Six guitar strings cross this strip and press it into a slot in the bridge. The slot is 74.2 mm long with round ends, 3.18 mm wide, and its floor is 3 mm above the soundboard. The bridge's surface is 9 mm up at the centre, crowned to 406 mm radius. The strings, spread over 57.2 mm, must follow that radius too, at 12.5 mm above the soundboard for the outer bass string and 11.3 for the outer treble. They arrive level from the neck and bend down 29 to 43 degrees behind, pulling 845 N in all. The strip has to come out by hand for adjusting string height, so no glue. Animal materials are excluded. Yearly quantity is 400.

Phenolic laminate replaces bone here: hard enough for steel strings, even from blank to blank, and easy to sand. The strip is 3.2 mm thick, 0.02 over the slot, so it holds by a push fit and passes vibration without a loose gap.

To make the bass side 1.2 mm higher than the treble while keeping the 406 mm radius, I move the crest 8.5 mm to the bass side. The strip is 10 mm high there, which puts its top 13 mm above the soundboard.

The bend pushes it forward with at most 845 x (1 - cos 43°) = 230 N, up to 4.5 mm above the bridge. Over the 57 mm of strings that is about 11 MPa in bending, which is low for this laminate. The upper edges and upright ends are rounded to 1.5 mm, for the strings above and the slot's round ends below. The foot stays flat, and sanding it lowers the strings.

The part in OpenSCAD (millimetres):

```openscad
// Saddle.

$fn = 96;

BOARD_R = 406;
SADDLE_L = 74;
SADDLE_T = 3.2;
SADDLE_FLOOR = 3;
SADDLE_TOP = 13;
SADDLE_CREST = -8.5;  // its crest lies to the bass side; sanding its foot sets the action
SADDLE_ROUND = 1.5;

// A plate's outline that runs on below y = 0, its upper edge at the fingerboard's radius.
module arched(width, height, crest = 0) {
    intersection() {
        square([width, 4 * height], center = true);
        translate([crest, height - BOARD_R])
            circle(BOARD_R, $fn = 1440);
    }
}

// The outline with its upper corners rounded, drawn in by inset at the top and
// the ends; the foot stays on y = 0.
module saddle_blank(inset = 0) {
    corner = SADDLE_ROUND + 0.5;
    height = SADDLE_TOP - SADDLE_FLOOR;
    intersection() {
        offset(r = corner - inset)
            offset(delta = -corner)
                arched(SADDLE_L, height, SADDLE_CREST);
        translate([-SADDLE_L, 0])
            square([2 * SADDLE_L, 2 * height]);
    }
}

// Slabs that grow thicker as their outline draws in; their hull rounds the edges.
module saddle() {
    steps = $fn / 4;
    hull()
        for (i = [0 : steps]) {
            a = 90 * i / steps;
            linear_extrude(SADDLE_T - 2 * SADDLE_ROUND * (1 - sin(a)), center = true)
                saddle_blank(SADDLE_ROUND * (1 - cos(a)));
        }
}

saddle();
```
